A small blower in a floor robot pushes its air into a plastic duct, and this part seals the joint so that the exhaust doesn't leak back into the body. Both openings are 13.6 mm wide and 11 mm high and face each other across a gap of 1.45 mm; the blower's rim is 1.2 mm wide, and 1.8 mm along the top, while the duct's rim is 1.5 mm wide all round. The blower runs at 30,000 rpm and its vibration should not reach the duct, the air is filtered and warm, the duct is lowered into place after the blower, and 50,000 joints are made a year.

The gap is fixed by hard parts that each have their own tolerance, so the seal has to be soft. I use foam 2 mm thick, squeezed to 1.45 mm: 27% is enough to stay closed if the gap opens by a few tenths, and the foam passes on little vibration.

The ring's opening equals the two air openings, 13.6 × 11 mm, so nothing hangs into the flow. It is 2 mm wide all round, which makes the outside 17.6 × 15 mm. That covers the duct's 1.5 mm rim with 0.5 mm to spare for misplacement.

A flat ring is cut from sheet in one stroke of a steel-rule die. It is glued to the blower first. Before it is squeezed it stands 2 − 1.45 = 0.55 mm into the duct's way, and glue holds only its back: a duct lowered straight down would drag its lower edge over the foam, and could roll or tear it. So the duct comes down 1 mm farther from the blower, which clears the foam by 1 − 0.55 = 0.45 mm, and is pushed in against it once it is at its height. I ask the duct's designer to keep that 1 mm free on the duct's far side until then, and to let the robot's shell hold the duct in afterwards, because the foam pushes back.

CAD program (build123d, mm):

```python
"""Exhaust foam. A gasket round the blower's outlet, drawn flat: x is the distance from the fan's axis, y the height over the floor, and z runs from the blower to the duct."""

from build123d import *

DRAFT = 1
VOLUTE_Z = (33, 47)
VOLUTE_R = (33, 38)
OUTLET_Y = 22
VOLUTE_WALL = 1.2
VOLUTE_ROOF = 1.8
GASKET = 2  # as cut; the duct comes down 1 farther out, and is then pushed in to squeeze it to 1.45
CUT = Mode.SUBTRACT


def outline(*points, radius=0):
    turn = sum(a[0] * b[1] - b[0] * a[1] for a, b in zip(points, points[1:] + points[:1]))
    with BuildSketch() as sketch:
        Polygon(*(points if turn > 0 else points[::-1]), align=None)
        if radius:
            fillet(sketch.vertices(), radius)
    return sketch.face()


def rect(x0, x1, y0, y1, radius=0):
    return outline((x0, y0), (x1, y0), (x1, y1), (x0, y1), radius=radius)


def prism(face, z0, z1, draft=DRAFT):
    """The outline at z0, drawn to z1; it narrows on the way by the draft."""
    face, rise = face if face.normal_at().Z > 0 else -face, Vector(0, 0, abs(z1 - z0))
    solid = Solid.extrude_taper(face, rise, draft) if draft else Solid.extrude(face, rise)
    return (solid if z1 > z0 else solid.mirror(Plane.XY)).translate((0, 0, z0))


def pad(face, z0, z1, draft=DRAFT):
    add(prism(face, z0, z1, draft))


def pocket(face, z0, z1, draft=DRAFT):
    add(prism(face, z0, z1, draft), mode=CUT)


def blower_throat(more=0):
    """The opening of the blower's outlet, made larger by that much on every side."""
    return rect(OUTLET_Y + VOLUTE_WALL - more, VOLUTE_R[1] - VOLUTE_WALL + more, VOLUTE_Z[0] + VOLUTE_WALL - more, VOLUTE_Z[1] - VOLUTE_ROOF + more)


with BuildPart() as foam:
    pad(blower_throat(GASKET), 0, GASKET, 0)
    pocket(blower_throat(), 0, GASKET, 0)

result = foam.part
```
